- 50 a year, for the right flank of a delivery robot's cargo box: a smooth white skin that also lets light lines shine out.
- Datum: the box's pivot, x forward, z up, in mm.
- It lies on an aluminium frame at y = -221. The finished surface is y = -224.
- Neighbours' edges: tail shell at x = -394, roof at z = 475.5, door at x = 122, box underside at z = 115.
- The frame has M3 threads at (x, z) = (-142, 455), (-373, 136), (-373, 455), (78, 455) and (78, 136).
- Two hinges, 58 long with 5 mm knuckle radius, have their pins at x = 116, y = -219 and their middles at z = 201 and 420. The door swings out round them by 100 degrees.
- LED strips lie behind it: one from x = -278 to 98 at z = 315, one from (-297, 340) to (-315, 450). Lenses 14 and 11 mm wide are bonded over them.
- Sun and frost: allow 40 K either way from assembly.

A flat skin needs no tool, so it is cut from 3 mm coloured ASA sheet. The difficulty is heat, because ASA grows about 72 millionths per kelvin more than the aluminium behind it. Over the 394 mm between the upper middle thread and the farthest one, 40 K makes 1.1 mm.

One countersunk screw at (-142, 455) therefore fixes the panel. At the other four threads it has slots 4.2 mm wide, for shouldered screws, that point away from the fixed one and allow 1.2 mm either way. The fixed point lies 20 mm under the upper edge, so the 0.5 mm seam to the roof hardly changes. The growth goes to the free lower edge, to the 1 mm seam at the tail and to the 4.5 mm gap at the door.

That last gap holds only while the door is shut. As the door opens, its inner face turns 6 mm from the pin, and 40 K of heat pushes the panel's outer front corner 0.75 mm forward. With a front edge at x = 118.5, the corner would stand 5.6 mm from the pin when cool, and the heat would leave 0.04 mm: less than the cutting tolerance, so the door could rub on the panel. The whole front edge therefore lies at x = 117.5. There the corner stands 5.2 mm from the pin, and 5.5 mm in the heat, which leaves 0.5 mm.

Rows of 6 mm holes at 15 mm pitch let the light through. A long slot would have cut the sheet nearly in two. Two notches clear the hinges by 1 mm.

The part in CadQuery (millimetres):

```python
"""Right side panel."""

import math
import cadquery as cq

SKIN = 3
SEAM_W = 0.5
FLOOR = 115
EAVES = 475
HALF = 224
BACK_SEAM = -394
SIDE_END = 117.5  # the opening door passes it by 0.5 in the heat
BROW = 141
LINE_Z = 315
LINE_FROM = -282
LINE_TO = 108
STRIPE_FOOT = cq.Vector(-297, 338)
STRIPE_HEAD = cq.Vector(-319, EAVES)
SIDE_ANCHOR, SIDE_SPOTS, PANEL_PIN = (-142, 455), [(-373, 136), (-373, 455), (78, 455), (78, 136)], (4, 7)  # shoulder and head
HINGE_X, HINGE_ZS, HINGE_L, KNUCKLE_R = 116, (201, 420), 58, 5
FRAME_OUT = HALF - SKIN
LED_TOP = 450
LED_PITCH, LIGHT_HOLE, LINE_LED = 15, 6, (LINE_FROM + 4, LINE_TO - 10)
STRIPE_LED = (
    STRIPE_FOOT + cq.Vector(0, 2),
    STRIPE_FOOT + (STRIPE_HEAD - STRIPE_FOOT) * ((LED_TOP - STRIPE_FOOT.y) / (EAVES - STRIPE_FOOT.y)),
)

CLEARANCE = {2.5: 2.9, 2.9: 3.4, 3: 3.4, 4: 4.5, 5: 5.5, 6: 6.6}
SIDE_SCREW_D = 3


def light_holes(start, end):
    """One before each LED of a strip."""
    count, way = int((end - start).Length / LED_PITCH), (end - start).normalized()
    return [(start + end) * 0.5 + way * ((k - (count - 1) / 2) * LED_PITCH) for k in range(count)]


# the outer face, drawn as (x, z)
outside = cq.Workplane("XZ", origin=(0, -HALF, 0))

back = BACK_SEAM + 2 * SEAM_W
panel = (
    cq.Workplane("XZ", origin=(0, -FRAME_OUT, 0))
    .moveTo((back + SIDE_END) / 2, (FLOOR + EAVES) / 2)
    .rect(SIDE_END - back, EAVES - FLOOR)
    .extrude(SKIN)
)

hinge_end = HINGE_X - KNUCKLE_R - 1
panel = (
    panel.copyWorkplane(outside)
    .pushPoints([((hinge_end + BROW) / 2, z) for z in HINGE_ZS])
    .rect(BROW - hinge_end, HINGE_L + 2)
    .cutBlind(-SKIN)
)

lights = light_holes(*[cq.Vector(x, LINE_Z) for x in LINE_LED]) + light_holes(*STRIPE_LED)
panel = panel.copyWorkplane(outside).pushPoints(lights).hole(LIGHT_HOLE)  # under the lenses

for x, z in SIDE_SPOTS:
    angle = math.degrees(math.atan2(z - SIDE_ANCHOR[1], x - SIDE_ANCHOR[0]))
    width = PANEL_PIN[0] + 0.2
    panel = (
        panel.copyWorkplane(outside)
        .pushPoints([(x, z)])
        .slot2D(2 * 1.2 + width, width, angle)
        .cutBlind(-SKIN)
    )

# Clearance hole, ISO 273 medium, with a countersink for the head
panel = (
    panel.copyWorkplane(outside)
    .pushPoints([SIDE_ANCHOR])
    .cskHole(CLEARANCE[SIDE_SCREW_D], 2 * 1.12 * SIDE_SCREW_D, 90)
)

result = panel
```
